Forty of these a year hold the linear bushes on which a microscope's drawer door slides, two to a door.

- Bush: 24 mm outside, 30 mm long, pressed in with 0.04 mm of interference; it must be supported over its whole length.
- Carrier: a 20 mm thick plate with a 28 mm bore. The sleeve must be removable from it without damage.
- Load: 28 N across the axis and a tipping moment of 1.5 N·m.
- Endwise: the push and pull of a hand on the door.
- Room round the sleeve outside the carrier: 36 mm across, but 26 mm from the axis straight down, to the level of the door's lower edge.
- Environment: clean-room air beside a vacuum seal, wiped with isopropanol. No plating or paint that could flake.

The bush is 10 mm longer than the carrier is thick, so a sleeve has to support its ends. It is turned from stainless steel 304 and passivated, which gives a bare surface with nothing to flake.

The body is turned to 27.95 mm across, 0.05 mm under the carrier's bore, and is 32.5 mm long. The bush needs most of that play: reckoned as a plain steel ring with a 16 mm bore, it takes up a quarter of the 0.04 mm of interference and the thin sleeve the rest, so the body swells by nearly 0.03 mm. That leaves 0.02 mm of play with the bush in; a body only 0.02 mm under the bore would jam in the carrier. A collar, 31 mm across and 3 mm thick, stops on one face of the carrier. On the other side a 1.6 mm groove, cut to 26.6 mm, takes a standard 28 mm circlip. Its lugs reach 18 mm from the axis, and 19 mm when it is spread, so they must point down. Taking off this ring frees the sleeve with its bush.

With a 24 mm bore the wall is 2 mm, and 1.3 mm at the groove, its weakest section. The bush ends flush with the tail and 2.5 mm inside the nose. Chamfers of 0.5 mm on the body lead it into the carrier, and 0.3 mm at the bore's mouths starts the bush straight.

The part in CadQuery (millimetres):

```python
"""Sleeve. The collar's seat is z = 0."""

import cadquery as cq

BREAK = 0.3
EAR_T = 20
SLEEVE_D, SLEEVE_NOSE, SLEEVE_TAIL, COLLAR_D, COLLAR_T = 28, 8.5, 4, 31, 3
BUSH_D = 24
SLEEVE_PLAY = 0.05  # the bush, pressed in, swells the body by nearly 0.03
SLEEVE_CHAMFER = 0.5
CIRCLIP_D = 26.6
CIRCLIP_SLOT = 1.6

collar = cq.Workplane("XY").circle(COLLAR_D / 2).extrude(COLLAR_T)
circlip_groove = (
    cq.Workplane("XY", origin=(0, 0, -EAR_T))
    .circle(COLLAR_D / 2)
    .circle(CIRCLIP_D / 2)
    .extrude(-CIRCLIP_SLOT)
)

sleeve = (
    cq.Workplane("XY", origin=(0, 0, SLEEVE_NOSE))
    .circle((SLEEVE_D - SLEEVE_PLAY) / 2)
    .extrude(-(SLEEVE_NOSE + EAR_T + SLEEVE_TAIL))
    .edges("%CIRCLE")
    .chamfer(SLEEVE_CHAMFER)
    .union(collar)
    .cut(circlip_groove)
    .faces(">Z")
    .workplane(origin=(0, 0, 0))
    .hole(BUSH_D)
)

by_radius = cq.selectors.RadiusNthSelector
sleeve = (
    sleeve.edges("%CIRCLE")
    .edges(by_radius(0) + by_radius(-1))
    .chamfer(BREAK)  # mouths of the bore, and the collar
)

result = sleeve
```
